- Job: body of a servo motor. It holds the stator, joins both end shields and sheds heat to air blown along it from the rear.
- Datum: front end face and axis, y up. The rear shield seats at 425 mm.
- Stator pack: 172.25 mm diameter, 260 mm long, from 76 mm; peak torque 160 Nm. Winding heads: 160 mm diameter, 39 mm past each end.
- Shields: registers 173.9 mm diameter, 11 mm long, with O-rings; eight M8 screws each at (±53, ±78) and (±78, ±53).
- Four M12 screws enter the front shield from behind, on a 215 mm circle at 45°; washers 20 mm.
- Connector on top at 358 mm: four M4 on a 23 mm square, one M4 15.5 mm behind centre, leads through a 20 mm hole 3 mm ahead.
- Two lifting bushes, M12 × 1.25, closed at the foot and 9.5 mm long below the collar, collar 21 mm, 5.5 mm high: at 61 mm (135°) and 311 mm (45°).
- A blower shroud slides on from the rear. Its side tabs stand 192.4 mm apart and take M5 screws at 356 mm, y ±39.
- 3,000 a year.

The section barely changes over 425 mm, and 3,000 a year pays for a die, so this is an extrusion in 6063-T6, sawn and bored.

The outside is 192 mm square. Its corners are hollowed from 65 mm off the centre planes, which leaves 1 mm beside the M12 washers and a straight way for the driver. At 135° the lifting eye must come out first, and at 45° too for a driver longer than 270 mm; a 10 mm key then passes each bush's collar by 0.2 mm. Each side has four grooves 11 mm deep, for cooling area. Two shallower ones at ±39 mm are T-shaped and take slot nuts for the shroud, so it needs no drilled threads.

The eight screw ports come out of the die at 6.75 mm, ready for tapping M8 at both ends.

The bore steps so that the pack travels freely: register 174, entry 173, seat 172, and a 170 mm shoulder as the stop. At 150 °C the seat grows about 0.5 mm, twice the pack's 0.25 mm interference. A 6 mm pin hole underneath backs up the shrink fit.

Two 20° ramps at the rear lead the shroud's tabs on.

The model, in build123d:

```python
"""Housing, built along z from its front end face, y up.

Sizes ending in _AT are stations counted from the front shield's mounting face, 19 mm ahead of that end face.
"""

import math
from functools import cache
from build123d import *

FRAME = 192
FLANGE_T = 19
HOUSING_END_AT = 444
HOUSING_L = HOUSING_END_AT - FLANGE_T
HOLLOW_FROM = 65  # centre plane to the walls of the corner hollows
HOLLOW_R = 11
GROOVE_FIRST = 39
GROOVE_PITCH = 10
GROOVE_W = 5
GROOVE_DEEP = 11
RIB_R = 0.8
T_MOUTH, T_W, T_LIP, T_DEEP = 5.4, 8.6, 1.8, 6.3  # the first groove takes slot nuts of size 5
RAW_BORE = 170  # as extruded
DUCT_FROM, DUCT_TO, DUCT_WALL, DUCT_R = 19, 32, 3, 1.5  # coolant ducts of the section, unused with a blower
STATOR_D = 172
ENTRY_D = 173  # lets the stator in up to its seat
REGISTER_D = 174
REGISTER_DEEP = 12
SHIELD_SCREW = 8
SHIELD_SCREW_XY = (53, 78)
SHIELD_THREAD = 18
PORT_D = 6.75  # screw ports, extruded at the tap's core size
EYE_AT = (80, 330)
EYE_ANGLE = (135, 45)
EYE_SEAT_R = 96
EYE_SEAT_D = 22
EYE_SHANK = 13
EYE_BUSH = 12
RAMP_DEEP, RAMP_ANGLE = 2.5, 20  # the rear end of each side leads the shroud's tabs on
STACK_AT = 95
LAMINATION_T = 0.5
LAMINATIONS = 520
STACK_L = LAMINATIONS * LAMINATION_T
PIN_L = 14
PIN_AT = STACK_AT + STACK_L / 2
PIN_HOLE = 5.97  # stock reamer: the pin is tight, and seals its hole
ELBOW_AT = 377
ELBOW_SCREW = 4
ELBOW_PITCH = 23
LEAD_HOLE_D, LEAD_HOLE_X = 20, -3
EARTH_X = 15.5
UP = (Align.CENTER, Align.CENTER, Align.MIN)
DOWN = (Align.CENTER, Align.CENTER, Align.MAX)


def tan(degrees):
    return math.tan(math.radians(degrees))


def polar(radius, degrees):
    return radius * math.cos(math.radians(degrees)), radius * math.sin(math.radians(degrees))


def square_of(pitch):
    return [(x * pitch / 2, y * pitch / 2) for x, y in ((1, 1), (-1, 1), (-1, -1), (1, -1))]


def section(points, plane=Plane.XZ):
    """A closed outline; a third number rounds that corner."""
    with BuildSketch() as flat:
        with BuildLine():
            Polyline(*[p[:2] for p in points], close=True)
        make_face()
        for x, y, radius in (p for p in points if len(p) == 3):
            fillet(flat.vertices().sort_by_distance((x, y, 0))[0], radius)
    return plane * flat.sketch


def facing(point, normal, x_dir=None):
    return Location(Plane(point, x_dir=x_dir, z_dir=normal) if x_dir else Plane(point, z_dir=normal))


SHIELD_SCREWS = [(sx * x, sy * y) for x, y in (SHIELD_SCREW_XY, SHIELD_SCREW_XY[::-1]) for sx in (1, -1) for sy in (1, -1)]
ELBOW_SCREWS = [*square_of(ELBOW_PITCH), (EARTH_X, 0)]


@cache
def housing_section():
    half, floor = FRAME / 2, REGISTER_D / 2 + DUCT_WALL
    duct = [(math.sqrt(floor**2 - y**2), y) for y in (DUCT_FROM, DUCT_TO)] + [(half - DUCT_WALL, y) for y in (DUCT_TO, DUCT_FROM)]
    with BuildSketch() as profile:
        Rectangle(FRAME, FRAME)
        with GridLocations(2 * (HOLLOW_FROM + half), 2 * (HOLLOW_FROM + half), 2, 2):
            RectangleRounded(FRAME, FRAME, HOLLOW_R, mode=Mode.SUBTRACT)
        with PolarLocations(half, 4):
            with Locations(*[(0, side * (GROOVE_FIRST + k * GROOVE_PITCH)) for side in (1, -1) for k in (1, 2)]):
                SlotOverall(2 * GROOVE_DEEP, GROOVE_W, mode=Mode.SUBTRACT)
            with Locations((0, GROOVE_FIRST), (0, -GROOVE_FIRST)):
                Rectangle(2 * T_DEEP, T_MOUTH, mode=Mode.SUBTRACT)
                with Locations((-(T_LIP + T_DEEP) / 2, 0)):
                    RectangleRounded(T_DEEP - T_LIP, T_W, RIB_R / 2, mode=Mode.SUBTRACT)
        fillet([v for v in profile.vertices() if max(abs(v.X), abs(v.Y)) > half - 0.01], RIB_R)
        Circle(RAW_BORE / 2, mode=Mode.SUBTRACT)
        with Locations(*SHIELD_SCREWS):
            Circle(PORT_D / 2, mode=Mode.SUBTRACT)
        with PolarLocations(0, 4):
            for side in (1, -1):
                add(section([(x, side * y, DUCT_R) for x, y in duct], Plane.XY), mode=Mode.SUBTRACT)
    return profile.sketch


def housing_bores():
    """What is bored from the front and from the rear, each from its mouth inward."""
    register, seat_from = REGISTER_D / 2, STACK_AT - FLANGE_T
    seat_to, lead = seat_from + STACK_L + 2, 2  # a lead-in of 20 degrees spares the O-ring
    front = [(register + lead * tan(20), 0), (register, lead), (register, REGISTER_DEEP), (RAW_BORE / 2, REGISTER_DEEP)]
    rear = [(r, HOUSING_L - z) for r, z in front[:3]]
    rear += [(ENTRY_D / 2, HOUSING_L - REGISTER_DEEP), (ENTRY_D / 2, seat_to + lead), (STATOR_D / 2, seat_to), (STATOR_D / 2, seat_from), (RAW_BORE / 2, seat_from)]
    return front, rear


def eye_seats():
    return [facing((*polar(EYE_SEAT_R, angle), at - FLANGE_T), (*polar(1, angle), 0), (*polar(1, angle + 90), 0)) for at, angle in zip(EYE_AT, EYE_ANGLE)]


def pin_seat(start):
    """The stator pin's place under the housing, for a piece that starts at this station."""
    return facing((0, -FRAME / 2, PIN_AT - start), (0, 1, 0))


def ramp_seat(side):
    """The middle of the ramp at the rear end of one side."""
    middle = (side * (FRAME - RAMP_DEEP) / 2, 0, HOUSING_L - RAMP_DEEP / tan(RAMP_ANGLE) / 2)
    return facing(middle, (side, 0, tan(RAMP_ANGLE)), (0, 1, 0))


front, rear = housing_bores()
elbow_seat = facing((0, FRAME / 2, ELBOW_AT - FLANGE_T), (0, 1, 0), (0, 0, 1))
with BuildPart() as housing:
    extrude(housing_section(), amount=HOUSING_L)
    revolve(section([(0, 0), *front, *rear[::-1], (0, HOUSING_L)]), Axis.Z, mode=Mode.SUBTRACT)
    with Locations(facing((0, 0, 0), (0, 0, -1), (1, 0, 0)), (0, 0, HOUSING_L)):
        with Locations(*SHIELD_SCREWS):
            Cylinder(SHIELD_SCREW / 2, SHIELD_THREAD, align=DOWN, mode=Mode.SUBTRACT)
    with Locations(*eye_seats()):
        Cylinder(EYE_SEAT_D / 2, FRAME / 4, align=UP, mode=Mode.SUBTRACT)
        Cylinder(EYE_BUSH / 2, EYE_SHANK, align=DOWN, mode=Mode.SUBTRACT)
    with Locations(ramp_seat(1), ramp_seat(-1)):
        Box(FRAME, 8 * RAMP_DEEP, 2 * RAMP_DEEP, align=UP, mode=Mode.SUBTRACT)
    with Locations(elbow_seat):
        with Locations((LEAD_HOLE_X, 0)):
            Cylinder(LEAD_HOLE_D / 2, FRAME / 4, mode=Mode.SUBTRACT)  # way of the leads
        with Locations(*ELBOW_SCREWS):
            Cylinder(ELBOW_SCREW / 2, FRAME / 4, mode=Mode.SUBTRACT)
    with Locations(pin_seat(FLANGE_T)):
        Cylinder(PIN_HOLE / 2, PIN_L, align=UP, mode=Mode.SUBTRACT)

result = housing.part
```
